- One of four lobes that wedge a climbing cam in a crack. It bears on one wall; its partner, 7.1 mm away along the axle, bears on the other.
- Datum: the axle's axis, x towards its wall, y up the stem, lobe fully open.
- Axle journal: 6.94 mm. A blend runs 0.2 mm into the partner's side of the bore. Space along the axle: 5.7 mm.
- Works between walls 20 and 28.75 mm from the axis, turning up to 115° from open, tip upwards.
- Fully open, it must stop against its partner on the plane x = 0.
- A spring coil, 16 mm across, fills the gap round the axle. Its hook pulls on a 2.5 mm pressed-in pin at (7.5, -9.25).
- A 1.4 mm pull cord leaves at (15.8, -13.6) towards the partner and must be anchored.
- Load: up to 12 kN from the wall and 2.5 kN along it. Rock friction: 0.35.
- Its opening must be readable.
- 1,500 a year.

To hold at any width, the rim is a logarithmic spiral with a 13.75° cam angle, running from a radius of 32.8 mm down to 18.3 mm. Eleven shallow gaps, 1.6 mm long and about 0.4 mm deep, give it teeth. On their corners the angle reaches 15.8° between these walls, which needs friction of 0.28.

It is milled from 7075-T6 plate in two set-ups and tumbled. At 5.5 mm thick, the chamfered 7 mm bore carries 12.3 kN / (7 × 5) = 350 MPa, against a yield of 503. A 3 mm lobe would see 700.

- **Partner's side:** a lug 4.6 mm high, its face on x = 0, overlaps the partner's lug and sits outside the spring. The pin's blind hole is 3.5 mm deep.
- **Outer side:** the cord runs through two holes into a slot filled with epoxy. Seventeen dots follow the rim to show the opening.

A window and a pocket save weight. The cord holes lie near the line of thrust and may yield locally.

The model, in FreeCAD:

```python
"""Rear outer lobe."""

from math import atan2, cos, degrees, dist, log, radians, sin, tan

import FreeCAD as App
import Part
from FreeCAD import Vector

cam_angle = 13.75
tip_r, tip_angle, tip_round = 32.8, 14, 2
lobe_t = 5.5
outer_bore, bore_chamfer = 7, 0.5
teeth, tooth_pitch, tip_land = 11, 5.2, 4
ramp_l, root_l, tooth_depth = 0.5, 1.1, 0.3  # a short gap keeps the contact near the cam angle
back = [(-13.5, -11, 4.5), (-7.4, -5, 3), (-7.4, 8.4, 7.4), (13, 5, 28), (26, 8.2, 8)]  # x, y, radius, from heel to tip
window = [(2.2, -0.2, 3.2), (24.3, -0.2, 3.5), (19, -12.5, 3.5)]
pocket = [(-1.8, -11, 1.7), (4.8, -8.8, 1.7), (7.7, -17.2, 1.7), (0.8, -18.3, 1.7)]
pocket_depth, pocket_round = 2, 1  # its floor carries the lug
heel_hole_at, heel_hole_d = (-6, -9.7), 5.5
dots, dot_first, dot_pitch, dot_inset, dot_d = 17, 3.4, 3.45, 2.3, 1.3
lug, lug_h = [(0, -10.5, 1), (4.5, -10.5, 1), (6.5, -17.5, 1), (0, -17.5, 1)], 4.6  # stop lug, its face on the stem's axis; it is not made to hold a fall
cord_hole_d = 1.8
cord_slot_w = 1.5
fill_depth = 2.2
cord_at, cord_end_at = (15.8, -13.6), (13.2, -15.7)
wire_d = 0.8
coil_r = 7.6
pin_d = 2.5
pin_depth = 3.5
leg_l = 7.5
pin_at = (leg_l, -coil_r - (pin_d + wire_d) / 2)


def rim(s, inset=0.0):
    """The point s along the logarithmic spiral from the tip, and inset below it."""
    r = tip_r - s * sin(radians(cam_angle))
    angle = radians(tip_angle) + log(r / tip_r) / tan(radians(cam_angle))
    inward = angle - radians(cam_angle)
    return r * cos(angle) - inset * cos(inward), r * sin(angle) - inset * sin(inward)


outer_dots = [rim(dot_first + k * dot_pitch, dot_inset) for k in range(dots)]


def rounded(plate, corners):
    """The plate with its upright edge at each corner (x, y, radius) rounded by its radius."""
    for x, y, radius in corners:
        edge = min(plate.Edges, key=lambda e: dist((x, y), tuple(e.CenterOfMass)[:2]))
        plate = plate.makeFillet(radius, [edge])
    return plate


def prism(corners, height):
    """An upright prism through corners (x, y, radius), each rounded by its radius."""
    points = [Vector(x, y, 0) for x, y, _ in corners]
    face = Part.Face(Part.makePolygon(points + points[:1]))
    return rounded(face.extrude(Vector(0, 0, height)), corners)


def lobe_blank():
    start = tip_land
    first = top = Vector(*rim(start), 0)
    edges = []
    for _ in range(teeth):  # a fin: short ramp, round root, land on the spiral
        foot = Vector(*rim(start + ramp_l, tooth_depth), 0)
        land, start = start + ramp_l + root_l, start + tooth_pitch
        root_end = Vector(*rim(land), 0)
        land_mid = Vector(*rim((land + start) / 2), 0)
        land_end = Vector(*rim(start), 0)

        # the root leaves the ramp tangentially
        heading = (foot - top).normalize()
        chord = (root_end - foot).normalize()
        half = foot.distanceToPoint(root_end) / 2
        root_mid = foot + (heading + chord) * (half / (1 + heading.dot(chord)))

        edges.append(Part.LineSegment(top, foot).toShape())
        edges.append(Part.Arc(foot, root_mid, root_end).toShape())
        edges.append(Part.Arc(root_end, land_mid, land_end).toShape())
        top = land_end
    corners = [*back, (*rim(0), tip_round)]
    points = [top] + [Vector(x, y, 0) for x, y, _ in corners] + [first]
    edges += Part.makePolygon(points).Edges
    face = Part.Face(Part.Wire(edges))
    return rounded(face.extrude(Vector(0, 0, lobe_t)), corners)


def hole(at, d, depth=lobe_t):
    """A drill of diameter d that goes down from the top of the lobe."""
    return Part.makeCylinder(d / 2, depth, Vector(*at, lobe_t - depth))


lobe = lobe_blank().cut(prism(window, lobe_t))

sink_r = outer_bore / 2 + bore_chamfer
lobe = lobe.cut(hole((0, 0), outer_bore))
lobe = lobe.cut(Part.makeCone(0, sink_r, sink_r, Vector(0, 0, lobe_t - sink_r)))  # clears the axle's cone
lobe = lobe.cut(hole(heel_hole_at, heel_hole_d))
for at in (cord_at, cord_end_at):
    lobe = lobe.cut(hole(at, cord_hole_d))
lobe = lobe.cut(hole(pin_at, pin_d, pin_depth))

lobe = lobe.fuse(prism(lug, lug_h).translated(Vector(0, 0, lobe_t)))

pocket_block = prism(pocket, pocket_depth)
floor_edges = [e for e in pocket_block.Edges if e.BoundBox.ZMin > pocket_depth / 2]
lobe = lobe.cut(pocket_block.makeFillet(pocket_round, floor_edges))

# The slot runs from hole to hole; its ends lie inside them.
cord_slot = Part.makeBox(dist(cord_at, cord_end_at), cord_slot_w, fill_depth, Vector(0, -cord_slot_w / 2, 0))
cord_slot = cord_slot.rotated(
    Vector(0, 0, 0),
    Vector(0, 0, 1),
    degrees(atan2(cord_at[1] - cord_end_at[1], cord_at[0] - cord_end_at[0])),
).translated(Vector(*cord_end_at, 0))
lobe = lobe.cut(cord_slot)

# Range dots, on the face away from the stem: the scale that the fit is read by.
for x, y in outer_dots:
    lobe = lobe.cut(Part.makeCone(dot_d / 2, 0, dot_d / 2, Vector(x, y, 0)))

result = lobe
Part.show(result)
```
